Rain running down a cabinet wall must not reach the top edge of a cable entry. Please design a cover for it; we need two a year.

Zero is the entry's middle on the vertical outer wall, which is painted steel. The entry frame is 166 mm wide and 46 mm high and stands 12 mm out. Leads of 2.8 to 6 mm leave it and turn sideways or upward. Staff must be able to push the cover aside by hand to reach them.

A switch plate ends 132 mm to the left, and a strap begins 137 mm to the right. The cabinet's lid hangs down to 131 mm above zero. Nothing may be drilled through the wall here. There is no load beyond wind and handling.

A cover that staff push aside and that springs back needs no hinge if it is rubber. I cut it flat from uncured 2 mm EPDM sheet, which stands up to sun and rain once cured, and have it cured on a form to set its bend. Sheet that is already cured would spring back flat.

The top 22 mm lies flat on the wall, giving adhesive a 190 mm wide strip and needing no holes. Below that the sheet bends outward by 28° over a 20 mm radius and runs on for 50 mm. It passes the frame's top edge with about 8 mm to spare. Leads turning upward pass under its lower edge and rise in front of it, as the flap is closed against the wall above.

The lower edge hangs about 10 mm below the frame's top, so drips fall clear while the leads stay in reach. The flap is stuck on centred over the frame, which leaves 12 mm over at each end. Only 12 mm further left, its right end would be flush with the frame's, and water creeping round it could reach the frame's top edge.

The model, in CadQuery:

```python
"""Cable flap."""

from math import cos, radians, sin

import cadquery as cq

SKIRT_T = 2


def make_cable_flap():
    """About the middle of its upper edge, on the wall, 88 mm straight above the entry's middle. x to the right, z up, -y out from the wall."""
    angle, r = 28, 20
    outer = r + SKIRT_T
    a = radians(angle)
    return (
        cq.Workplane("YZ", origin=(-95, 0, 0))
        .lineTo(0, -22)
        .tangentArcPoint((outer * (cos(a) - 1), -outer * sin(a)))
        .polarLine(50, 270 - angle)
        .polarLine(SKIRT_T, 180 - angle)
        .polarLine(50, 90 - angle)
        .tangentArcPoint((-SKIRT_T, -22), relative=False)
        .lineTo(-SKIRT_T, 0)
        .close()
        .extrude(190)
    )


result = make_cable_flap()
```
